Two castors share the load of the tug's tail through a beam that tilts about a lengthwise pivot. The pivot's axis is x = 0, and y runs along it.

A steel block, 40 mm wide and 94 mm long, holds the pivot and will be welded centrally on the beam's top. The castors hang underneath with their swivel axes at x = ±104 mm. Each has a top plate of 100 x 85 mm, the long side across the tug, with bolt holes 80 x 60 mm apart for M8 screws put in from below. Two rubber stops with M6 studs stand on top at x = ±67 mm and limit the tilt.

Each castor pushes up with as much as 600 N, and its wheel can swing out to 38 mm beyond the swivel axis. Dusty, mopped floors; 150 a year.

The beam is a flat plate in bending, so it is laser cut from 9.53 mm S235 and needs no folds. It measures 316 x 94 mm: 4 mm beyond the castor plates at each end, and as wide as the pivot block is long, so the block's welds run the full width.

The worst bending is at the block's edge, with a castor swung outward: 600 N × 122 mm = 73 N m. The section there has 94 × 9.53² / 6 = 1,420 mm³, which gives about 51 MPa, far below the steel's 235 MPa yield.

The thickness also serves the threads. Eight M8 and two M6 holes are tapped straight into the plate, so the castors come off from below without anyone holding a nut above. The corners are rounded to 8 mm.

CAD program (CadQuery, mm):

```python
"""Rocker beam."""

import cadquery as cq

PLATE = 9.53
SIDES = (-1, 1)  # the robot's right, its left
CHEEK_X = 62
CASTOR_X = 104
CASTOR_BOLTS = (40, 30)
BEAM = (316, 94)
BUFFER_X = CHEEK_X + 5


def four(x, y, centre=(0, 0)):
    return [(centre[0] + i * x, centre[1] + j * y) for i in SIDES for j in SIDES]


beam = (
    cq.Workplane("XY")
    .rect(*BEAM)
    .extrude(PLATE)
    .edges("|Z")
    .fillet(8)
)

holes = (
    cq.Workplane("XY")
    .pushPoints([p for s in SIDES for p in four(*CASTOR_BOLTS, (s * CASTOR_X, 0))])
    .circle(8 / 2)
    .extrude(PLATE)
    .pushPoints([(s * BUFFER_X, 0) for s in SIDES])
    .circle(6 / 2)
    .extrude(PLATE)
)

result = beam.cut(holes)
```
